One lamp of an indoor drone lights the space above and ahead from the right front rib of its cage. Measured from the middle of the guard's top face, the nose toward −y and x to the right as you face it, the rib is a 3 mm upright plate, 27° toward x from straight ahead. It has two 2.5 mm holes at radius 213.7, z 46 and radius 214.2, z 56, for 2.2 x 9.5 mm tapping screws. The 22 x 18 x 1 mm lamp board has the middle of its back at (116.5, −183, 52) and leans 30° forward from facing up. It has M2 holes on 17 x 12.5 mm, and on its back a 9 x 14 x 10 mm heat sink and a socket 7.6 mm inboard of the middle. A wall met head-on touches the cage at y −195.8. A lidar behind must not be dazzled. Forty a year.

The sink needs free air, so the board lies on an open frame, 3 mm thick, with holes for the sink and the socket. Pockets 1.6 mm deep hold the M2 nuts, and the board is fitted from the front with one driver.

An 18 mm high arm joins the frame to the rib's outboard face. Two tapping screws come through the rib into 1.7 mm pilot holes in it. Two screws 10 mm apart keep the lamp from swinging.

Along the rear edge a 2 mm wall rises 4 mm past the frame's face and screens the lidar from low light. The foremost point lies at y −193.5, so a wall met head-on touches the rib 2 mm sooner. A wall met more than 6° off the nose can reach the holder first, which I accept for the lamp's clear view.

Arm, tilted frame and screen come in one piece in sintered PA12.

The model, in build123d:

```python
"""Right upper lamp holder. Drawn about the middle of the guard's top face, as it sits on the right front rib, which meets a head-on wall before it."""

from build123d import *

M2_HOLE = 2.2
PRINT_PLAY = 0.2  # added to holes and slots in printed pieces
TAPPING_L = 9.5
TAPPING_PILOT = 1.7
RIB_ANGLE = 27
RIB_T = 3
RIB_SPINE = 211.75  # radius of the rib's middle line at the guard
FRONT_KNEE = (215, 72)
JAW = 4
LAMP, LAMP_HOLES, LAMP_TRAY_T, NUT_POCKET = (22, 18), (17, 12.5), 3, 1.6
LAMP_SINK = (9, 14, 10)
LAMP_SOCKET = 7.6
UP_SOCKET = -1
UP_LAMP_AT, UP_LAMP_TILT = (116.5, -183, 52), 30
UP_LAMP_SCREWS = (46, 56)
LAMP_TAB = (8, 3)
RIGHT_FRONT = 270 + RIB_ANGLE


def on_rib(way):
    """x outward along the rib at that angle, y up, z square to it."""
    return Rot(0, 0, way) * Rot(90, 0, 0)


UP_LAMP_HOLES = [(RIB_SPINE + (FRONT_KNEE[0] - RIB_SPINE) * (z - 2 * JAW) / (FRONT_KNEE[1] - 2 * JAW), z) for z in UP_LAMP_SCREWS]
UP_LAMP = Pos(UP_LAMP_AT) * Rot(UP_LAMP_TILT, 0, 0)
CUT = Mode.SUBTRACT


def rod(diameter, z0, z1, mode=Mode.ADD):
    with Locations((0, 0, (z0 + z1) / 2)):
        Cylinder(diameter / 2, abs(z1 - z0), mode=mode)


def block(x0, x1, y0, y1, z0, z1, mode=Mode.ADD):
    with Locations(((x0 + x1) / 2, (y0 + y1) / 2, (z0 + z1) / 2)):
        Box(abs(x1 - x0), abs(y1 - y0), abs(z1 - z0), mode=mode)


def lamp_tray(side):
    """The frame behind a lamp board, which lies on z = 0 with its socket on that side."""
    with BuildPart() as tray:
        with BuildSketch():
            RectangleRounded(LAMP[0] + 2, LAMP[1] + 1, 1)
            Rectangle(LAMP_SINK[0] + 0.6, LAMP_SINK[1] + 0.6, mode=CUT)
            with Locations((side * (LAMP_SOCKET - 0.4), 0)):
                Rectangle(6.4, 6.4, mode=CUT)
            with GridLocations(*LAMP_HOLES, 2, 2):
                Circle((M2_HOLE + PRINT_PLAY) / 2, mode=CUT)
        extrude(amount=-LAMP_TRAY_T)
        with BuildSketch(Plane.XY.offset(-LAMP_TRAY_T)):  # pockets that hold the nuts
            with GridLocations(*LAMP_HOLES, 2, 2):
                RegularPolygon(2 + PRINT_PLAY / 4, 6, major_radius=False)
        extrude(amount=NUT_POCKET, mode=CUT)
    return tray.part


def holder_pilots(holes):
    with Locations(on_rib(RIGHT_FRONT)):
        with Locations(holes):
            rod(TAPPING_PILOT, -RIB_T / 2, RIB_T / 2 - TAPPING_L - 0.7, CUT)


beside = lambda radius: tuple((Rot(0, 0, RIGHT_FRONT) * Pos(radius, RIB_T / 2)).position)[:2]
cheek = UP_LAMP_AT[0] - LAMP[0] / 2 - 0.3
with BuildPart() as holder:
    with BuildSketch(Plane.XY.offset(UP_LAMP_SCREWS[0] - 4)):
        Polygon(beside(217), (cheek - 1.5, -193.5), (cheek, -190), (cheek, -174), (cheek - 3, -174), (cheek - 4, -181), beside(209), align=None)
    extrude(amount=UP_LAMP_SCREWS[1] - UP_LAMP_SCREWS[0] + 8)
    with Locations(UP_LAMP):
        add(lamp_tray(UP_SOCKET))
        block(-LAMP[0] / 2 - 1, LAMP[0] / 2 + 1.5, LAMP[1] / 2 + 0.3, LAMP[1] / 2 + 2.3, -LAMP_TRAY_T, 4)  # glare shield
        block(-LAMP_TAB[0] / 2, LAMP_TAB[0] / 2, -LAMP[1] / 2 - LAMP_TAB[1], -LAMP[1] / 2, -LAMP_TRAY_T, 0)
    holder_pilots(UP_LAMP_HOLES)

result = holder.part
```
